Design the folding blade for the rotors of a 250 g quadcopter that turn anticlockwise, seen from above. Two blades sit on each motor, on pivots 5 mm either side of the rotor's axis, and spin throws them open.

The motor's flat top is z = 0. The pivot is a shoulder screw: shoulder 2.7 mm across and 3.2 long, head 3.9 across and 1.1 high. The blade must swing freely on it.

A rotor lifts 0.6 N in hover at about 9,000 rpm and may reach 15,000. The nearest obstacle is 64 mm from the rotor's axis. When folded, the blade passes under a ledge at z 5.4 and over an arm whose top is at z −4.3. Expect sun, grass and the odd strike. We need 400,000 a year.

Stiffness at low mass decides the material: nylon with 30 % glass, injection moulded. The tip is 53.5 mm from the pivot, so the rotor's radius is 58.5 mm, 5.5 mm inside the nearest obstacle.

The leading edge stands higher than the trailing edge. The pitch is about 16° at half span and 4° near the tip, where the air comes faster. The blade is widest at half span, about 15 mm, and thins from 3.1 mm at the root to 1 mm at the tip.

The boss is 5.9 mm across and 4.5 high, under the ledge. Its 2.9 mm bore runs on the shoulder, and the screw's head sinks into a 4.2 mm recess. The floor under the head is 3.0 mm thick against a 3.2 mm shoulder, so the blade keeps 0.2 mm of end play. At 15,000 rpm the 1 g blade pulls about 70 N; over the bored boss's 11.5 mm² that is 6 MPa.

The model, in CadQuery:

```python
"""Blade CCW."""

import math
import cadquery as cq

DRAFT = 0.6
BOSS_D = 5.9
BOSS_H = 4.5
END_PLAY = 0.2
BLADE_SCREW = dict(head=3.9, high=1.1, rim=0.85, crown=3.4, shoulder=2.7, long=3.2, neck=1.2, thread=1.6, tip=2, key=1.3)
BLADE_ROWS = [(1.8, 1.9, 2.4, -1.9, 1.8, 3.1, 0), (4.5, 2.7, 3.0, -3.2, 1.6, 2.7, 0.1), (8.5, 4.9, 3.8, -5.0, 1.2, 2.0, 0.3), (13, 5.4, 3.9, -6.8, 0.5, 1.6, 0.5),
              (20, 5.3, 3.6, -9.0, -0.5, 1.3, 0.7), (27, 5.0, 3.2, -9.6, -1.0, 1.15, 0.7), (36, 4.3, 2.5, -9.1, -0.7, 1.1, 0.7),
              (45, 3.1, 1.5, -8.0, -0.2, 1.05, 0.6), (51, 2.1, 0.7, -6.9, 0.1, 1.0, 0.55), (53.5, 1.2, 0.4, -5.9, 0.1, 1.0, 0.45)]


def slope(degrees):
    return math.tan(math.radians(degrees))


def hole(d, start, end):
    return cq.Workplane("XY", origin=(0, 0, start)).circle(d / 2).extrude(end - start)


def row_at(rows, at):
    """The row at any place, on curves that pass through the rows and never overshoot them."""
    k = max(i for i in range(len(rows) - 1) if i == 0 or rows[i][0] <= at)
    step = rows[k + 1][0] - rows[k][0]
    t, row = (at - rows[k][0]) / step, [at]
    for c in range(1, len(rows[0])):
        rates = [(b[c] - a[c]) / (b[0] - a[0]) for a, b in zip(rows, rows[1:])]
        slopes = [rates[0], *(2 * p * q / (p + q) if p * q > 0 else 0 for p, q in zip(rates, rates[1:])), rates[-1]]
        row.append((1 + 2 * t) * (1 - t) ** 2 * rows[k][c] + t * t * (3 - 2 * t) * rows[k + 1][c] + step * t * (1 - t) * ((1 - t) * slopes[k] - t * slopes[k + 1]))
    return row


def stations(rows, step):
    places = [rows[0][0]]
    for a, b in zip(rows, rows[1:]):
        count = math.ceil((b[0] - a[0]) / step)
        places += [a[0] + (b[0] - a[0]) * (k + 1) / count for k in range(count)]
    return places


def camber_point(row, t):
    """y and z on the blade's mean line, t from 0 at the leading edge to 1 at the trailing edge."""
    _, lead_y, lead_z, trail_y, trail_z, _, camber = row
    return lead_y + (trail_y - lead_y) * t, lead_z + (trail_z - lead_z) * t + 4 * camber * t * (1 - t)


def airfoil(row):
    points = []
    for k in range(20):
        turn = math.radians(18 * k - 90)
        t = (1 - math.cos(turn)) / 2
        y, z = camber_point(row, t)
        points.append(cq.Vector(row[0], y, z + row[5] / 2 * math.copysign(abs(math.sin(turn)) ** 0.45, math.sin(turn)) * (1.08 - 0.12 * t)))
    return cq.Wire.assembleEdges([cq.Edge.makeSpline(points, periodic=True, parameters=list(range(21)))])


def blade_rows():
    return [row_at(BLADE_ROWS, s) for s in stations(BLADE_ROWS, 3.6)]


def make_blade_ccw():
    blade = cq.Workplane(obj=cq.Solid.makeLoft([airfoil(row) for row in blade_rows()]))
    widest = BOSS_D / 2 + 2.1 * slope(DRAFT)
    boss = (
        cq.Workplane("XZ")
        .polyline([(0, 0), (BOSS_D / 2, 0), (widest, 2.1), (widest - (BOSS_H - 2.1) * slope(DRAFT), BOSS_H), (0, BOSS_H)])
        .close()
        .revolve(360, (0, 0), (0, 1))
    )
    return (
        blade.union(boss)
        .cut(hole(BLADE_SCREW["shoulder"] + 0.2, 0, BOSS_H))
        .cut(hole(BLADE_SCREW["head"] + 0.3, BLADE_SCREW["long"] - END_PLAY, BOSS_H))
    )


result = make_blade_ccw()
```
